In a small gearmotor, this gear turns the drive through 90° and passes it on. It spins on a fixed 1.5 mm steel pin. Heights are along the pin, from the motor's axis, which crosses it.

- Input: an 8-tooth pinion on the motor's axis, module 0.5, 20°, shifted out by 0.4, tip radius 2.6, lying 5.0 to 9.4 from the pin's axis. Ratio 3:1.
- The motor's 2 mm shaft ends 2.4 from the pin's axis.
- Output: 4:1 into a 32-tooth wheel of module 0.5, 20°, shifted in by 0.4, whose axis is 10 away. The wheel has a tip radius of 8.4 and lies between -7.35 and -4.55.
- Room: radius 7.2, from the case floor at -7.8 to the lid at +3.3.
- 3,830 rpm; 0.0096 N m at stall, before losses.
- Greased once for life.
- 100,000 a year.

Both gears are moulded as one piece of acetal, which slides well on a steel pin and needs no joint between them.

The ratios ask for 24 crown teeth and an 8-tooth pinion. The crown teeth stand between radii 5.8 and 6.8, and their flanks change along that width as the motor pinion's rolling radius does. The rim is 13.8 across and clears the room by 0.3. Its back lies at -4.05, half a millimetre above the wheel that passes under it.

Tooth force pushes the crown away from the motor, on to the floor. So the lower hub is the reference: a small thrust face, 2.9 across, from which the tooth height is set.

Above the crown, a hub reaches to 0.15 below the lid. It is only 3.35 across at the top, so that it clears the end of the motor's shaft by about 0.7. The bore is 1.65. A notch in the hub's upper end sinks the gate mark 0.5 deep, where it can't rub.

The model, in CadQuery:

```python
"""Crown gear."""

import math
import cadquery as cq

DRAFT = 0.6
LEAN = math.tan(math.radians(DRAFT))
END_PLAY = 0.15
CASE_WALL = 1.2
CASE_DEPTH = 9
LID_DEPTH = 4.5
MODULE, PRESSURE, SHIFT, BACKLASH = 0.5, 20, 0.4, 0.08
DEEP_DEDENDUM = 1.4
PINION_TEETH = 8
CROWN_TEETH = 24
PINION_TIP_R = 2.6
CROWN_IN, CROWN_OUT, CROWN_TIP, CROWN_ROOT, CROWN_BACK = 5.8, 6.8, -1.65, -2.85, -4.05  # contact ratio 1.2, and 1.04 with all play against it
THRUST_D, THRUST_H, THRUST_GAP = 2.9, 0.25, 0.03  # the crown's teeth are placed from the hub that their own force seats on the case
CROWN_HUB_D = 3.35
GATE_POCKET_L, GATE_POCKET_W, GATE_SINK = 3, 1.6, 0.5  # the gears' gates are sunk below their thrust faces
GEAR_BORE = 1.65
STACK_HIGH = LID_DEPTH - CASE_WALL - END_PLAY
CROWN_RATIO = CROWN_TEETH / PINION_TEETH


def polar(r, angle):
    return r * math.cos(math.radians(angle)), r * math.sin(math.radians(angle))


def boss(z, d, h):
    """A drafted boss, d across at its tip."""
    return cq.Workplane(obj=cq.Solid.makeCone(d / 2 + h * LEAN, d / 2, h, cq.Vector(0, 0, z)))


def peg(z, d, h):
    return cq.Workplane("XY", origin=(0, 0, z)).circle(d / 2).extrude(h)


def half_tooth(teeth, shift, r):
    """Half the angle of an involute tooth at radius r, in radians."""
    alpha, pitch_r = math.radians(PRESSURE), MODULE * teeth / 2
    involute = lambda a: math.tan(a) - a
    thickness = MODULE * (math.pi / 2 + 2 * shift * math.tan(alpha)) - BACKLASH / 2
    return thickness / (2 * pitch_r) + involute(alpha) - involute(math.acos(min(pitch_r * math.cos(alpha) / r, 1)))


def spur(teeth, shift, tip, z0, z1, dedendum=DEEP_DEDENDUM):
    """Involute teeth from z0 to z1, the first on +x."""
    root, base = MODULE * (teeth / 2 - dedendum + shift), MODULE * teeth / 2 * math.cos(math.radians(PRESSURE))
    middle = (base + tip) / 2

    def at(r, way, tooth):
        return polar(r, 360 * tooth / teeth + way * math.degrees(half_tooth(teeth, shift, r)))

    gear = cq.Workplane("XY", origin=(0, 0, z0)).moveTo(*at(root, -1, 0))
    for k in range(teeth):
        if k:
            gear = gear.lineTo(*at(root, -1, k))
        gear = (
            gear.lineTo(*at(base, -1, k))
            .threePointArc(at(middle, -1, k), at(tip, -1, k))
            .lineTo(*at(tip, 1, k))
            .threePointArc(at(middle, 1, k), at(base, 1, k))
            .lineTo(*at(root, 1, k))
        )
    return gear.close().extrude(z1 - z0)


def crown_tooth(r):
    """The section of a crown tooth at radius r: the rack that the pinion rolls on there."""
    rolling = r / CROWN_RATIO
    slope = math.tan(math.acos(MODULE * PINION_TEETH / 2 * math.cos(math.radians(PRESSURE)) / rolling))
    half = rolling * (math.pi / PINION_TEETH - half_tooth(PINION_TEETH, SHIFT, rolling)) - BACKLASH / 2
    tip, root = (half - (z + rolling) * slope for z in (CROWN_TIP, CROWN_ROOT - 0.05))
    points = [(-root, CROWN_ROOT - 0.05), (root, CROWN_ROOT - 0.05), (tip, CROWN_TIP), (-tip, CROWN_TIP)]
    return cq.Wire.makePolygon([cq.Vector(r, y, z) for y, z in points], close=True)


low = CASE_WALL - CASE_DEPTH + THRUST_GAP
tooth = cq.Workplane(obj=cq.Solid.makeLoft([crown_tooth(CROWN_IN), crown_tooth(CROWN_OUT)], True))

crown = peg(CROWN_BACK, 2 * CROWN_OUT + 0.2, CROWN_ROOT - CROWN_BACK)
for k in range(CROWN_TEETH):
    crown = crown.union(tooth.rotate((0, 0, 0), (0, 0, 1), 360 * k / CROWN_TEETH))

gate_pocket = cq.Workplane("XY", origin=(0, 0, STACK_HIGH - GATE_SINK)).box(
    GATE_POCKET_L, GATE_POCKET_W, GATE_SINK, centered=(False, True, False)
)

result = (
    crown.union(spur(PINION_TEETH, SHIFT, PINION_TIP_R, low + THRUST_H, CROWN_BACK))
    .union(peg(low, THRUST_D, THRUST_H))
    .union(boss(CROWN_ROOT, CROWN_HUB_D, STACK_HIGH - CROWN_ROOT))
    .cut(peg(low, GEAR_BORE, STACK_HIGH - low))
    .faces("<Z")
    .edges(cq.selectors.RadiusNthSelector(0))
    .chamfer(0.15)
    .cut(gate_pocket)
)
```
